The top of a hydraulic cylinder in a hand pallet truck needs a closure that guides the ram, keeps oil in and dirt out, and ends the lift.

Heights from the cylinder's top end: the cylinder has a 46 mm bore down to -8 mm, an M42 x 1.5 thread to -27 mm, and 40.4 mm below that. Round it lies the pump body's reservoir, full of oil, with its roof at +14 mm. From there a 53 mm bore leads up through the body to a ledge at +21 mm, where it opens into a 59 mm recess, 10 mm deep. The body has to be held down at this ledge.

The ram is chromed, 35 mm in diameter, and has a 39.5 mm collar at its foot. The collar must stop at -39 mm. Pressure reaches 25 MPa, also with the collar against its stop. Seals wear, and a fitter will change them on site. Make 1,000 a year.

The ram slides in this part under load, so it is phosphor bronze, which runs well on chrome. It is turned, with bore, thread and pilot in one holding so that they stay in line.

Its lower end reaches to -39 mm and is the stop. Ram thrust of 24 kN on the 263 mm² ring of contact gives 91 MPa. From there the ram is guided over 64 mm, interrupted by the groove for a 35 x 43 x 7 U-seal. A wiper sits at the top with its lip in the open.

At 25 MPa the 46 mm pilot's area pushes up with 42 kN. The thread is engaged over 14 mm; counting half of that as metal, its shear is 47 MPa.

A 58 mm head clamps the body at its ledge. One O-ring seals the pilot against pressure and another the 53 mm bore against the reservoir. Two 4 mm holes take a face spanner, so the gland comes out with its seals.

The model, in CadQuery:

```python
"""Gland. Guides the ram, holds its seal and wiper, and stops it; it unscrews from the top.

z is measured from the pump body's underside; the cylinder's top end is at z = 87.
"""

from math import radians, tan
import cadquery as cq

fork_h, lowered, raised = 160, 85, 200
play = 0.05
pump_z = 228
ram_d = 35
ram_l = 253
ball_z = 486
ball_sunk = 5
ram_collar_h = 8
gland_r = 29
gland_z = 108
pump_h = 118
cylinder_d = 53
cylinder_h = 87
stem_bore = 40.4
gland_thread, thread_z, pilot_d, pilot_z = 42, 60, 46, 79  # M42 x 1.5: the gland clamps the pump body down on a collar round the cylinder
ram_groove_d, wiper_z, wiper_h, wiper_lip = 41, 112, 4, 3.5  # the bore is so much wider round a wiper's lip
seal_d, seal_h, seal_z, gland_rings = 43, 7.5, 92, (83, 104)  # U-seal 35 x 43 x 7 and two O-rings


def point_of(d):
    """Height of a twist drill's point."""
    return d / 2 / tan(radians(59))


stem_floor = ball_z - ball_sunk - ram_l - (fork_h - lowered) - pump_z
gland_end = stem_floor + raised - lowered + ram_collar_h
gland_holes = [(0, s * (gland_r - 4), pump_h) for s in (-1, 1)]  # for a face spanner


def turned(*corners, origin=(0, 0, 0)):
    """A solid of revolution about z through corners (r, z)."""
    return cq.Workplane("XZ", origin=origin).polyline(corners).close().revolve(360, (0, 0, 0), (0, 1, 0))


def drill(at, d, depth):
    """A drilled hole, downward from its mouth."""
    return turned((0, 1), (d / 2, 1), (d / 2, -depth), (0, -depth - point_of(d)), origin=at)


def groove(outer_d, inner_d, z, width):
    """A ring groove from z upward."""
    return cq.Workplane("XY", origin=(0, 0, z)).circle(outer_d / 2).circle(inner_d / 2).extrude(width)


def ring_groove(bore, z, cord):
    """The groove about z of an O-ring that is squeezed by a fifth in this bore."""
    width = round(4 / 3 * cord, 1)
    return groove(bore + 1, bore - 1.6 * cord, z - width / 2, width)


bore, lip, spigot, thread, pilot, head = (d / 2 for d in (ram_d, ram_d + wiper_lip, stem_bore - 0.4, gland_thread, pilot_d - play, cylinder_d - 0.15))
part = turned((bore, gland_end), (spigot, gland_end), (spigot, thread_z + 2), (thread, thread_z + 3), (thread, pilot_z + 1), (pilot, pilot_z + 1),
              (pilot, cylinder_h + 1), (head - 0.6, cylinder_h + 1), (head, cylinder_h + 3), (head, gland_z), (gland_r, gland_z), (gland_r, pump_h),
              (lip, pump_h), (lip, wiper_z + wiper_h), (bore, wiper_z + wiper_h))
part = part.faces(">Z").edges(cq.selectors.RadiusNthSelector(-1)).fillet(2)

part = part.cut(groove(gland_thread, gland_thread - 2.2, pilot_z - 2, 3))
for d, z in zip((pilot_d, cylinder_d), gland_rings):
    part = part.cut(ring_groove(d, z, 2.5))
part = part.cut(groove(seal_d, ram_d - 2, seal_z, seal_h))
part = part.cut(groove(ram_groove_d, ram_d - 2, wiper_z, wiper_h))
for at in gland_holes:
    part = part.cut(drill(at, 4, 5))

result = part
```
